- One of four supports under a single plate rest, where a robot arm parks a microplate.
- Datum: the worktop's upper face. The underside of the rest is at 74 mm.
- The supports stand at the corners of a 110 x 60 mm rectangle.
- From below, an M4 x 25 screw comes through the 12 mm worktop and reaches 13 mm into the support. From above, an M4 x 16 screw reaches 11 mm into it.
- If the arm runs down on to the rest it can push with 640 N, its own weight included, in the worst case on one corner. Sideways it can push the rest with about 100 N.
- Salt buffer may be spilt.
- 160 a year.

The support only has to be the right length and square at its ends. A piece of 12 mm bright 6061 bar does that: cut to 74 mm, edges broken by 0.5 mm, tapped M4 at both ends and anodised against buffer.

The threads are 16 mm deep, so the longer screw, at 13 mm, does not bottom. Both ends are alike and the leg cannot go in upside down.

Pushed down with 640 N, the threaded end has about 100 mm² of metal and sees 6 MPa. Pushed sideways, each of the four legs takes 25 N. Held at both ends, it bends with 25 x 37 = 925 N mm, or about 5 MPa, and gives roughly 0.01 mm. Strength would allow a thinner bar, but 12 mm leaves 4 mm of wall round the thread and a broad foot.

The model, in FreeCAD:

```python
"""Transfer leg."""

import FreeCAD as App
import Part
from FreeCAD import Vector

UP = Vector(0, 0, 1)
DOWN = Vector(0, 0, -1)
PITCH = {2: 0.4, 2.5: 0.45, 3: 0.5, 4: 0.7, 5: 0.8, 6: 1, 8: 1.25, 10: 1.5, 12: 1.75}
DRILL_POINT = 0.3  # length of a 118 degree point, in diameters

NEST_T = 8
HIGH_NEST = 82


def threaded(d, depth, point, way):
    """A blind tapped hole from point along way; the tap drill goes two pitches further."""
    core, end = round(d - PITCH[d] + 0.001, 1 + (d < 3)), depth + 2 * PITCH[d]
    thread = Part.makeCylinder(d / 2, depth, point, way)
    drill = Part.makeCylinder(core / 2, end, point, way)
    tip = Part.makeCone(core / 2, 0, DRILL_POINT * core, point + way * end, way)
    return thread.multiFuse([drill, tip]).removeSplitter()


d = 12
length = HIGH_NEST - NEST_T
depth = 16

part = Part.makeCylinder(d / 2, length)
part = part.makeChamfer(0.5, [e for e in part.Edges if isinstance(e.Curve, Part.Circle)])
part = part.cut(threaded(4, depth, Vector(0, 0, 0), UP))
part = part.cut(threaded(4, depth, Vector(0, 0, length), DOWN))

result = part
Part.show(result)
```
